The base of a robot's turning head, which also carries its 71 kHz sending coil. z 0 is the top of the hub flange it stands on.

- Hub: 28 mm flange, 11.94 mm spigot, three M3 threads on a 22 mm circle.
- Fixed coil former inside: 47 mm across, z −17.4 to −3.9.
- Coil: 52 turns of 0.7 mm wire in two layers; ends go up at (±2.1, 28).
- Circuit board, 80 mm across, underside at z 6, on four 6 mm sleeves 4 mm long. Their M3 screws, on a 35 mm radius at 45° to the axes, end at z −2.9 and need threads here.
- A 4 × 1.5 mm magnet passes over a fixed switch at (0, 32), whose top is at z −22.4.
- Lifting the robot puts 20 N sideways at z 61.
- 20 a year, one per head.

A metal spool would short the 71 kHz field, so I use acetal, turned whole in one chucking from the open end.

It is a cup turned upside down. The 50 mm bore clears the fixed former by 1.5 mm, and the 2 mm barrel has 20 mm between flanges. The 0.7 mm wire is about 0.75 mm over its enamel, so the 26 turns of a layer need 19.5 mm, or 19.9 mm with the second layer lying half a wire over. A 2.5 mm lower flange, 1.4 mm above the switch, would leave only 18.5 mm, 1 mm too little for even one layer. So the lower flange is 1.4 mm thick, and runs 1 mm above the switch. The 3 mm top web sits on the hub with three countersunk screws. Lifting gives 20 × 61 = 1.2 N m, or about 50 N if one screw, 25 mm from the hub flange's far edge, takes it all.

The upper flange is 80 mm, to match the board. Its four sleeve seats are sunk 1 mm, which puts the board at z 6, and the 4.2 mm holes take press-in nuts from below.

The magnet is pressed into a 3.9 mm seat in the lower flange, over a 0.5 mm floor, so it passes 1.5 mm above the switch. The seat is 0.9 mm deep, so the magnet stands 0.6 mm out of the flange, over 1 mm outside the coil. The flange lies on a flat plate while the magnet is pressed in, as the floor is thin. A 4.5 mm hole in the upper flange lets it in from above.

The model, in OpenSCAD:

```openscad
/*
Spool, open end down.

Here z 0 is the underside of the lower flange, 21.4 mm below the top of the hub flange.
SPOOL_Z and SPOOL_TOP are heights above the floor that the robot stands on.
*/

$fn = 192;

M3_CLEAR = 3.4;
TAIL_HOLE = 1.2;
INDEX_R = 32;
MAGNET_H = 1.5;
MAGNET_PROUD = 0.6;  // above the lower flange, outside the coil
MAGNET_SEAT = 3.9;
MAGNET_WAY = 4.5;
SPOOL_Z = 89;
SPOOL_FLANGE = 1.4;
SPOOL_FLANGE_D = 78;
SPOOL_TOP = 113.4;
SPOOL_WEB = 3;  // 20 between flanges, for 26 turns of 0.75 over the enamel
SPOOL_BARREL = 54;
SPOOL_BORE = 50;
SPOOL_EDGE = 0.5;
HEAD_D = 80;
HEAD_HUB_D = 12;
HEAD_HUB_PCD = 22;
COIL_TAILS = [[-2.1, 28], [2.1, 28]];
SPACER_OUTSIDE = 6;
SPACER_SINK = 1;
SPACER_SEAT = SPACER_OUTSIDE + 0.2;
HEAD_NUT_HOLE = 4.2;
HEAD_SCREW_R = 35;
SENSOR_ANGLES = [-45, 45, 135, 225];
eps = 0.01;

function polar(r, angle) = [r * cos(angle), r * sin(angle)];

HEAD_HUB_HOLES = [for (a = [60, 180, 300]) polar(HEAD_HUB_PCD / 2, a)];
SPOOL_H = SPOOL_TOP - SPOOL_Z;
MAGNET_FLOOR = SPOOL_FLANGE + MAGNET_PROUD - MAGNET_H;
HEAD_SCREWS = [for (a = SENSOR_ANGLES) polar(HEAD_SCREW_R, a)];
SPOOL_SINK = 6.8;  // for ISO 10642 M3

web = SPOOL_H - SPOOL_WEB;

// Half section of a flange, with its rim rounded.
module flange(inside_d, outside_d, h) {
    hull() {
        translate([inside_d / 2, 0])
            square([(outside_d - inside_d) / 2 - SPOOL_EDGE, h]);
        for (y = [SPOOL_EDGE, h - SPOOL_EDGE])
            translate([outside_d / 2 - SPOOL_EDGE, y])
                circle(r = SPOOL_EDGE, $fn = 48);
    }
}

module section() {
    flange(SPOOL_BORE, SPOOL_FLANGE_D, SPOOL_FLANGE);
    translate([SPOOL_BORE / 2, 0])
        square([(SPOOL_BARREL - SPOOL_BORE) / 2, SPOOL_H - SPOOL_WEB / 2]);
    translate([0, web])
        flange(HEAD_HUB_D, HEAD_D, SPOOL_WEB);
}

// A hole down from the top of the hub flange.
module hole(d, depth) {
    translate([0, 0, SPOOL_H - depth])
        cylinder(d = d, h = depth + eps, $fn = 96);
}

difference() {
    rotate_extrude()
        section();

    for (p = HEAD_HUB_HOLES)
        translate(p) {
            hole(M3_CLEAR, SPOOL_WEB + eps);
            translate([0, 0, SPOOL_H - SPOOL_SINK / 2])
                cylinder(r1 = 0, r2 = SPOOL_SINK / 2 + eps, h = SPOOL_SINK / 2 + eps, $fn = 96);
        }

    for (p = HEAD_SCREWS)
        translate(p) {
            hole(HEAD_NUT_HOLE, SPOOL_WEB + eps);
            hole(SPACER_SEAT, SPACER_SINK);
        }

    for (p = COIL_TAILS)
        translate(p)
            hole(TAIL_HOLE, SPOOL_WEB + eps);

    // the magnet passes the upper flange, and is pressed onto a floor in the lower
    translate([0, INDEX_R]) {
        hole(MAGNET_WAY, SPOOL_WEB + eps);
        hole(MAGNET_SEAT, SPOOL_H - MAGNET_FLOOR);
    }
}
```
